A robot's thumb has two motors. One in the palm swings the thumb across the hand by 90°; the second bends it and rides on the part wanted here.

Datum: the swing motor's shaft, at the motor's middle, with the shaft pointing down. Its horn has two arms, 11 mm long and 4.4 wide over all, and lies from 5.3 to 9.5 mm below the datum. The bending axis is 41.3 mm out and 30 mm down. Its motor is 13 mm thick, 10 wide and reaches 36 mm back from that axis, sloping up 20° toward the palm. It has an M2 thread in its upper side, 22 mm behind the axis. Its lead, 1.4 mm thick, must get into the palm without being twisted by the swing; the plug can be put on last.

The palm leaves 12 mm behind the swing axis and 42 mm below the datum. Both motors peak at 1.5 N m. Left and right alike, 80 a year.

The part is a sleeve for one motor with a socket for the other's horn. It slopes by 20° and has pockets from several sides, which is easy in sintered PA12 and awkward in anything cut.

The sleeve is 21 x 17 mm outside, with 0.2 mm of room each side of the motor's width and walls of 2.6 mm or more, but for 2.4 at its two lower corners. It stops 9.5 mm short of the bending axis, so the thumb can turn. One M2 screw holds the motor, with 3 mm of plastic under its head.

Round the swing axis stands a hub 18 mm across. The horn sinks into a pocket of its own shape, 0.1 mm larger all round, and is glued. Its two arms carry the swing motor's 1.5 N m.

The glue can't be trusted to hold against the bending motor. With 1.5 N m the thumb's pad, 34 mm beyond the bending axis, presses with 44 N. That force passes 81 mm from the horn, so it tilts the hub with 3.6 N m. Glue alone would get some 11 MPa at the horn's end, more than a bond to PA12 should carry. So the hub has a hollow journal under it for a second bearing, 10 mm across and down to 34 mm below the datum. The bearing's middle is 24 mm below the horn's, so it takes 3.6 / 0.024 = 150 N. That is 3 MPa on its 10 x 5 mm, and 5 MPa of bending at the journal's root. The hub's underside stands 0.2 mm over the bearing, so the base can't drop off its horn even if the glue lets go.

The bearing is an aluminium bracket, asked of the palm's designer. Its eye lies 29 to 34 mm below the datum and is at most 18 mm across. It is held from behind the swing axis, where the sleeve doesn't reach it, and leaves the lead a way into the palm beneath. Sintering holds the journal only to some 0.2 mm, so each eye is reamed to its own journal, with 0.1 mm of play. Until the hub has tilted through that play, the glue still takes the load, and it may crack. The horn's arms and the bearing then hold the base without it, a little more loosely. The bracket is slipped on before the thumb goes into the palm, and is then screwed to the palm. The thumb mustn't be driven without it.

Behind the motor an 8 mm hole takes the lead. It then leaves through a 6 mm hole on the swing axis itself, where turning by 90° barely moves it, and gets its plug afterwards. The swing still twists it by those 90°, so the brief's wish for no twist is missed. The lead must be finely stranded and stay untied over its 50 mm or so from motor to plug, which leaves 1.8° a mm. The part is symmetric and fits both hands.

The model, in OpenSCAD:

```openscad
// Thumb base. On the swing motor's shaft; it holds the motor that bends the thumb.

$fn = 96;
eps = 0.01;

HEAD = 3.8;  // M2, ISO 4762, class 12.9, set in threadlocker
CLEARANCE = 2.4;

FINGER_MOTOR = [13, 10, 36];  // thick, wide, long behind its shaft
FINGER_HORN = [11, 4.4];
FINGER_SCREW = [FINGER_MOTOR[0] / 2 + 3, 0, 22];  // the middle of the face under the head
FINGER_GRIP = 3;  // what the shank passes before its thread
THUMB_SLOPE = 20;
THUMB_BASE = 44;

top = -FINGER_MOTOR[1] / 2 - 0.5;

// The finger motor's frame: z runs back from the motor toward the swing axis, x points up.
module thumb_seat() {
    translate([0, 0, -15])
        rotate([-THUMB_SLOPE, 0, 0])
            translate([0, THUMB_BASE, 0])
                rotate([90, -90, 0])
                    children();
}

module oblong(u0, u1, v0, v1, r) {
    translate([u0 + r, v0 + r])
        offset(r = r)
            square([u1 - u0 - 2 * r, v1 - v0 - 2 * r]);
}

// Clearance hole, counterbored so far above the head's seat.
module clearance(sunk) {
    cylinder(d = HEAD + 0.6, h = sunk);
    translate([0, 0, -FINGER_GRIP - eps])
        cylinder(d = CLEARANCE, h = FINGER_GRIP + 2 * eps);
}

// The two-armed horn on the finger motor's shaft.
module horn_outline(more = 0) {
    long = FINGER_HORN[0];
    wide = FINGER_HORN[1];
    hull()
        for (s = [-1, 1])
            translate([0, s * (long - wide) / 2])
                circle(wide / 2 + more);
}

module motor_pocket(lead_way = 12) {
    thick = FINGER_MOTOR[0];
    wide = FINGER_MOTOR[1];
    long = FINGER_MOTOR[2];
    translate([-thick / 2 - 0.4, -wide / 2 - 0.2, -12])
        cube([thick + 0.4, wide + 0.4, long + 12]);
    translate([0, 0, long - eps])
        cylinder(d = 8, h = lead_way + eps);  // for its lead
    translate(FINGER_SCREW)
        rotate([0, 90, 0])
            clearance(20);
}

difference() {
    union() {
        intersection() {
            thumb_seat()
                translate([0, 0, 9.5])
                    linear_extrude(THUMB_BASE - 9.5)
                        oblong(-9.5, 11.5, -8.5, 8.5, 4);
            translate([-50, -20, -80])
                cube([100, 100, top + 80]);
        }
        translate([0, 0, -28.8])
            cylinder(r = 9, h = top + 28.8);
        translate([0, 0, -34])
            cylinder(r = 5, h = 9);  // journal; it runs in a bracket on the palm, which holds the tilt even if the glue cracks
    }
    translate([0, 0, top - 4.3])
        linear_extrude(4.3 + eps)
            horn_outline(0.1);
    thumb_seat()
        motor_pocket(8.5);
    translate([0, 0, -35])
        cylinder(r = 3, h = 21);  // the lead comes up the axis, through the journal
}
```
